We need the tread for a robot vacuum's drive wheels. The hub exists: PA6-GF30, 17 mm wide, 62 mm across at its crown and 61.6 mm at its edges. Over the tread the wheel must measure 70 mm, because the robot's ground clearance hangs on it.

A spring presses each wheel on the floor with about 9 N, and the motor can pull 7 N continuously and 20 N for a moment. The robot climbs door sills and a wet plastic ramp, so grip counts for more than wear. It also runs on parquet, where it mustn't mark or rattle. The tread must not creep round or walk off the hub. There are two wheels a robot, so 400,000 a year.

Grip on sills and a wet ramp asks for a soft tread with edges. I mould TPE directly over the hub: the bond stops creep, and no one has to stretch and glue 400,000 rings. The grade has to be one that bonds to PA6.

A band 2.2 mm thick follows the hub's crown. On it stand two rows of 18 lugs, out to the 70 mm diameter, so they rise about 2 mm above the band. Each lug is some 7 mm long with a 5 mm gap, wide enough to catch a sill's edge.

The rows are staggered by half a pitch. A lug covers 11.6° of each 20° pitch, so one row takes over before the other lets go, and the wheel rolls without dropping into gaps.

Each row tapers 1° from the middle outward, so the mould parts between the rows.

The part in build123d (millimetres):

```python
"""Tyre."""

from math import acos, cos, radians, sin, tan
from build123d import *

DRAFT = 1
SIDES = (-1, 1)
WHEEL_R = 35
TYRE_WIDTH = 17
LUGS = 18
ARM_DIP = 5.5


def outline(*corners):
    """A polygon; a third number rounds that corner."""
    points, runs = [Vector(*c[:2]) for c in corners], []
    for k, corner in enumerate(corners):
        here = points[k]
        if len(corner) > 2 and corner[2] > 0:
            a, b = (points[k - 1] - here).normalized(), (points[(k + 1) % len(points)] - here).normalized()
            half, r = acos(a.dot(b)) / 2, corner[2]
            runs.append((here + a * (r / tan(half)), here + (a + b).normalized() * (r / sin(half) - r), here + b * (r / tan(half))))
        else:
            runs.append((here,))
    edges = []
    for run, following in zip(runs, runs[1:] + runs[:1]):
        if len(run) == 3:
            edges.append(Edge.make_three_point_arc(*run))
        if (following[0] - run[-1]).length > 1e-6:
            edges.append(Edge.make_line(run[-1], following[0]))
    return Face(Wire(edges))


def polar(r, angle, centre=(0, 0)):
    return centre[0] + r * cos(radians(angle)), centre[1] + r * sin(radians(angle))


def sector(r0, r1, a0, a1):
    """Part of a ring, between two angles from the first axis."""
    inner, outer = ([polar(r, a) for a in (a0, (a0 + a1) / 2, a1)] for r in (r0, r1))
    return Face(Wire([Edge.make_three_point_arc(*inner), Edge.make_line(inner[2], outer[2]), Edge.make_three_point_arc(*outer[::-1]), Edge.make_line(outer[0], inner[0])]))


def plane(along, at=0):
    return {"x": Plane.YZ.offset(at), "y": Plane.XZ.offset(-at), "z": Plane.XY.offset(at)}[along]


def prism(sketch, start, end, draft=0, along="z"):
    """The sketch extruded from start to end, narrowing on the way by the draft."""
    way = Vector(*(float(along == axis) for axis in "xyz")) * (end - start)
    face = plane(along, start) * sketch.face()
    solid = Solid.extrude(face, way)
    if draft:
        walls = [f for f in solid.faces() if abs(f.normal_at().dot(way.normalized())) < 0.01]
        solid = solid.draft(walls, Plane(face.center(), z_dir=way), draft)
    return solid


def pad(sketches, start, end, draft=0, along="z", mode=Mode.ADD):
    add([prism(s, start, end, draft, along) for s in (sketches if isinstance(sketches, list) else [sketches])], mode=mode)


def turned(*corners, at=(0, 0), along="z"):
    """A profile of (radius, height) revolved about the axis through at."""
    solid = Solid.revolve(Plane.XZ * outline(*corners), 360, Axis.Z)
    return {"z": Pos(*at, 0), "y": Pos(at[0], 0, at[1]) * Rot(-90, 0, 0), "x": Pos(0, *at) * Rot(0, 90, 0)}[along] * solid


def steps(first, last, pitch):
    return [first + k * pitch for k in range(int((last - first) / pitch) + 1)]


def hub_rim(grow=0):
    half = TYRE_WIDTH / 2
    return [(30.8 + grow, -half), (31 + grow, 0), (30.8 + grow, half)]


half, step = TYRE_WIDTH / 2, 360 / LUGS
with BuildPart() as tyre:
    add(turned(*hub_rim(), *hub_rim(2.2)[::-1]))
    for s in SIDES:
        pad([sector(32, WHEEL_R, a - step * 0.29, a + step * 0.29) for a in steps(90 + ARM_DIP + (s > 0) * step / 2, 449 + ARM_DIP, step)], 0, s * half, DRAFT)

result = tyre.part
```
